Hold down a 21 kg battery in a mobile robot, and carry the middle of the plastic cover above it. The battery is 400 mm wide, 214 long and 161 high, and stands on a 4.76 mm steel base plate between walls 490 mm apart. The cover's underside rests 171.4 mm above the base plate and is fixed with M5 screws 96 mm to each side of the middle. Two rubber pads, 20 × 26 × 10 mm, go between this part and the battery; squeezed by about 2 mm, they press with some 220 N each. The robot brakes at 1 m/s² and crosses 5 mm steps. The battery must come out for service. 300 a year are built.

A hat-shaped strap over the battery serves both jobs, since the cover rests only about 10 mm above it. It is 2.28 mm S355, 50 mm wide, laser-cut, folded and zinc-plated.

The legs stand 403 mm apart inside, 1.5 mm clear of the battery on each side. The top ends at 171.4 mm, where the cover rests, and its underside squeezes the pads by 1.9 mm.

The pads belong next to the legs, 188 mm from the middle. There, 220 N acts 14.6 mm from the leg and bends the top with at most 220 × 14.6 / 37.8 = 85 MPa, at the nuts' holes. The same push at mid-span would bend it several times as hard.

The feet turn outward, where a driver reaches them from above, with two 6.6 mm holes each for M6 screws into the base plate. Two 6.4 mm holes in the top take clinched M5 nuts, so the cover's screws need no spanner underneath. A hard kerb strike remains its weak point.

The model, in FreeCAD:

```python
"""Battery strap. The base plate's top lies at z = 33, and the strap's middle at x = 0, y = 0."""

import math
import FreeCAD as App
import Part
from FreeCAD import Vector

SIDES = (1, -1)
CORNERS = ((1, 1), (1, -1), (-1, 1), (-1, -1))
THIN = 2.28
CLEAR = {3: 3.4, 4: 4.5, 5: 5.5, 6: 6.6, 8: 9, 10: 11}  # clearance holes, ISO 273 medium
CLINCH = {3: 4.2, 4: 5.4, 5: 6.4}  # holes for self-clinching standoffs and nuts
BEND_R = 3.5  # inside radius of all folded sheet
TOP_Z = 212
COVER_WALL = 3.6
DIMPLE_DEPTH = 4
BRIDGE_X = 96
COVER_SEAT_Z = TOP_Z - DIMPLE_DEPTH - COVER_WALL
FLOOR_Z = 33
BATTERY = (400, 214, 161)
STRAP_W = 50
STRAP_FOOT_X = 222


def grid(x, y):
    return [(i * x, j * y) for i, j in CORNERS]


def both_sides(points):
    """Half of an outline, followed by its mirror image across x = 0."""
    return [*points, *((-x, y) for x, y in reversed(points))]


def holes(shape, points, d, z, depth):
    """The shape with holes from height z, upward by depth or downward by a negative one."""
    base = min(z, z + depth)
    return shape.cut([Part.makeCylinder(d / 2, abs(depth), Vector(x, y, base)) for x, y in points])


def turns(path):
    """The angle at each corner of a path, positive to the left."""
    ways = [math.degrees(math.atan2(b[1] - a[1], b[0] - a[0])) for a, b in zip(path, path[1:])]
    return [(b - a + 180) % 360 - 180 for a, b in zip(ways, ways[1:])]


def folded(path, t, width):
    """A strip that is folded along a path (x, z); the metal lies to the path's left."""
    angles = turns(path)
    normals = [Vector(a[1] - b[1], 0, b[0] - a[0]).normalize() for a, b in zip(path, path[1:])]
    shifts = [normals[0], *((m + n) * (1 / (1 + m.dot(n))) for m, n in zip(normals, normals[1:])), normals[-1]]
    other = [(x + t * s.x, z + t * s.z) for (x, z), s in zip(path, shifts)]
    outline = [Vector(x, -width / 2, z) for x, z in [*path, *other[::-1]]]
    section = Part.Face(Part.makePolygon([*outline, outline[0]]))
    strip = section.extrude(Vector(0, width, 0))
    for near, far, angle in zip(path[1:], other[1:], angles):
        for corner, outside in ((near, angle > 0), (far, angle < 0)):
            middle = Vector(corner[0], 0, corner[1])
            edge = min(strip.Edges, key=lambda e: e.CenterOfMass.distanceToPoint(middle))
            strip = strip.makeFillet(BEND_R + t * outside, [edge])
    return strip


STRAP_SCREWS = grid(STRAP_FOOT_X, STRAP_W / 4)


def hat(foot_x, leg_x, top):
    """The underside of a strap that stands on the base plate."""
    return both_sides([(-foot_x, FLOOR_Z), (-leg_x, FLOOR_Z), (-leg_x, top - THIN)])


STRAP_PATH = hat(STRAP_FOOT_X + 12, BATTERY[0] / 2 + 1.5, COVER_SEAT_Z)
TRAY_M5 = [(s * BRIDGE_X, 0) for s in SIDES]

part = folded(STRAP_PATH, THIN, STRAP_W)
part = holes(part, STRAP_SCREWS, CLEAR[6], FLOOR_Z, THIN)
part = holes(part, TRAY_M5, CLINCH[5], COVER_SEAT_Z, -THIN)

result = part
Part.show(result)
```
